A robot's cable bundle is held between two rubber pads, and this part presses the outer pad home. The pad's back, 32 × 10 mm, is glued to its middle; two posts with M3 threads, 5.5 mm across flats, stand 19.5 mm either side of that middle. With the pads just closed, the part lies 2 mm above the posts' ends, and it must be free to be drawn down through that distance as the bundle settles. The bundle pushes back with about 115 N. It works in a dry, closed housing, and 600 are needed a year.

The part is a short beam on two screws, loaded in the middle by the pad. I cut it from 4 mm C45 sheet by laser, which needs no tooling, and have it zinc plated.

It is 12 mm wide, so it covers the 10 mm pad with 1 mm to spare on each side. The ends are rounded about the screw holes, which makes it 51 mm long.

Taking the whole 115 N at mid-span, the bending moment is 115 × 39 / 4 = 1,120 N mm. On a 12 × 4 mm section that is 35 MPa, and the plate bends by about 0.01 mm. The pad is therefore pressed evenly.

The two holes are 3.4 mm, so the plate slides freely down the M3 screws while they draw on the rubber.

The part in OpenSCAD (millimetres):

```openscad
// Clamp plate.

$fn = 96;

clear_3 = 3.4;  // ISO 273 medium
plate = 4;

clamp_half = 19.5;
clamp_wide = 12;

eps = 0.01;

// Children on both sides of the middle plane.
module clamp_posts() {
    for (side = [-1, 1])
        translate([0, side * clamp_half, 0])
            children();
}

difference() {
    linear_extrude(plate)
        hull()
            clamp_posts()
                circle(d = clamp_wide);

    // Round holes
    clamp_posts()
        translate([0, 0, -eps])
            cylinder(d = clear_3, h = plate + 2 * eps);
}
```
